Where a gearmotor's drive turns through a right angle, this gear takes it from the motor and passes it on. Heights z are on its own axis, from the motor's axis.

- Runs free on a fixed 2 mm pin at up to 3,200 rpm, with about 20 N mm at worst.
- Driven at 3:1 by an 8-tooth pinion, module 0.5, 20 degrees, 5.3 over the tips. It lies at right angles at z = 0, its teeth 3.9 to 8.7 from the pin's axis.
- Drives a 36-tooth wheel at 4:1, module 0.5, 11.25 away, 18.7 across, from z -1.1 to 0.9.
- Below: a fixed boss, 4.4 across, at z -4.05.
- Above: the next gear's hub at z 1.9. It has a moulding gate 2.3 from the axis that must not be rubbed.
- 80,000 a year.

The ratios give 24 crown teeth and a 9-tooth pinion, made as one piece in acetal, which runs on steel with a smear of grease.

The crown teeth stand on a disc 14.8 across and 1.2 thick. Inside a radius of 5.64 the driving pinion would be working below its base circle, so the teeth start at 5.9 and end at 6.8. Their tips stop at z -1.65, which keeps them 0.55 below the 36-tooth wheel that passes over them.

The 9-tooth pinion is shifted outward by 0.45 modules. That leaves 0.76 mm between its roots and the bore. It rises past the whole face of the wheel that it drives.

On top is a ring 3.5 across and 0.5 high. It carries the next gear's hub inside the gate's radius and ends 0.15 short of it. The bore is 2.08 and runs the full 5.75 mm, so the disc tilts little. My own gate is on the back, outside the supporting boss.

The model, in CadQuery:

```python
"""Crown gear."""

from math import acos, cos, hypot, pi, radians, sin, tan
import cadquery as cq

PIN_PLAY = 0.08
END_PLAY = 0.15  # between neighbours on a gear pin
LEAD_IN = 0.3  # on bores and shaft ends
PIN_D = 2


class Gear:
    def __init__(self, teeth, module, pressure_angle, shift, addendum, dedendum):
        self.teeth, self.module, self.pressure_angle = teeth, module, pressure_angle
        self.shift, self.addendum, self.dedendum = shift, addendum, dedendum


FINE = (0.5, radians(20))
MOTOR_PINION, CROWN_TEETH = Gear(8, *FINE, 0.4, 0.9, 1.3), 24
CROWN_PINION = Gear(9, *FINE, 0.45, 0.9, 1.35)
BACKLASH, ROOT_FILLET = 0.1, 0.3  # in mm, and in modules
CROWN_R, CROWN_DISC_R, CROWN_DISC_T = (5.9, 6.8), 7.4, 1.2
CROWN_ROOT_Z, CROWN_TIP_Z = -2.8, -1.65
SECOND_HUB_Z = 1.9
THRUST_RING_D, THRUST_RING_H = 3.5, 0.5  # on the crown's pinion: it keeps the teeth clear of the gate on that hub's edge
CROWN_BACK_Z = CROWN_ROOT_Z - CROWN_DISC_T


def polar(radius, angle):
    return radius * cos(angle), radius * sin(angle)


def involute(angle):
    return tan(angle) - angle


def base_radius(gear):
    return gear.module * gear.teeth / 2 * cos(gear.pressure_angle)


def root_radius(gear):
    return gear.module * (gear.teeth / 2 + gear.shift - gear.dedendum)


def tip_radius(gear):
    return gear.module * (gear.teeth / 2 + gear.shift + gear.addendum)


def tooth_angle(gear, radius):
    """Half the angle that a tooth takes up at this radius."""
    thickness = gear.module * (pi / 2 + 2 * gear.shift * tan(gear.pressure_angle)) - BACKLASH / 2
    return thickness / (gear.module * gear.teeth) + involute(gear.pressure_angle) - involute(acos(min(base_radius(gear) / radius, 1)))


def spur_gear(gear, z, height):
    """Involute teeth with rounded roots from height z up, one of them on +X."""
    root, base, tip = root_radius(gear), base_radius(gear), tip_radius(gear)
    flank, foot = (base, (base + tip) / 2, tip), tooth_angle(gear, base)
    outline = cq.Workplane("XY", origin=(0, 0, z)).moveTo(*polar(base, -foot))
    for k in range(gear.teeth):
        middle, following = 2 * pi * k / gear.teeth, 2 * pi * (k + 1) / gear.teeth
        rising, falling = ([polar(r, middle + side * tooth_angle(gear, r)) for r in flank] for side in (-1, 1))
        outline = (
            outline.threePointArc(rising[1], rising[2])
            .lineTo(*falling[2])
            .threePointArc(falling[1], falling[0])
            .lineTo(*polar(root, middle + foot))
            .lineTo(*polar(root, following - foot))
            .lineTo(*polar(base, following - foot))
        )
    return (
        outline.close()
        .extrude(height)
        .edges("|Z")
        .filter(lambda e: hypot(e.Center().x, e.Center().y) < (root + base) / 2)
        .fillet(ROOT_FILLET * gear.module)
    )


def crown_tooth_section(radius):
    """A crown tooth at this radius: the rack tooth that the motor pinion rolls on there."""
    teeth = MOTOR_PINION.teeth
    rolling = radius * teeth / CROWN_TEETH
    slope = tan(acos(base_radius(MOTOR_PINION) / rolling))
    half = rolling * (pi / teeth - tooth_angle(MOTOR_PINION, rolling)) - BACKLASH / 2
    tip, root = (half - (z + rolling) * slope for z in (CROWN_TIP_Z, CROWN_ROOT_Z))
    corners = [(-root, CROWN_ROOT_Z), (root, CROWN_ROOT_Z), (tip, CROWN_TIP_Z), (-tip, CROWN_TIP_Z)]
    return cq.Wire.makePolygon([cq.Vector(radius, y, z) for y, z in corners], close=True)


tooth = cq.Solid.makeLoft([crown_tooth_section(radius) for radius in CROWN_R], True)
crown_teeth = cq.Workplane("XY").polarArray(0, 0, 360, CROWN_TEETH).eachpoint(lambda loc: tooth.moved(loc))

ring_z = SECOND_HUB_Z - END_PLAY - THRUST_RING_H
pinion = spur_gear(CROWN_PINION, CROWN_ROOT_Z, ring_z - CROWN_ROOT_Z)
thrust_ring = cq.Workplane("XY", origin=(0, 0, ring_z)).circle(THRUST_RING_D / 2).extrude(THRUST_RING_H)

result = (
    cq.Workplane("XY", origin=(0, 0, CROWN_BACK_Z))
    .circle(CROWN_DISC_R)
    .extrude(CROWN_DISC_T)
    .union(crown_teeth)
    .union(pinion)
    .union(thrust_ring)
    .faces("<Z")
    .workplane(origin=(0, 0, CROWN_BACK_Z))
    .hole(PIN_D + PIN_PLAY)
    .faces("<Z")
    .edges(cq.selectors.RadiusNthSelector(0))
    .chamfer(LEAD_IN)
)
```
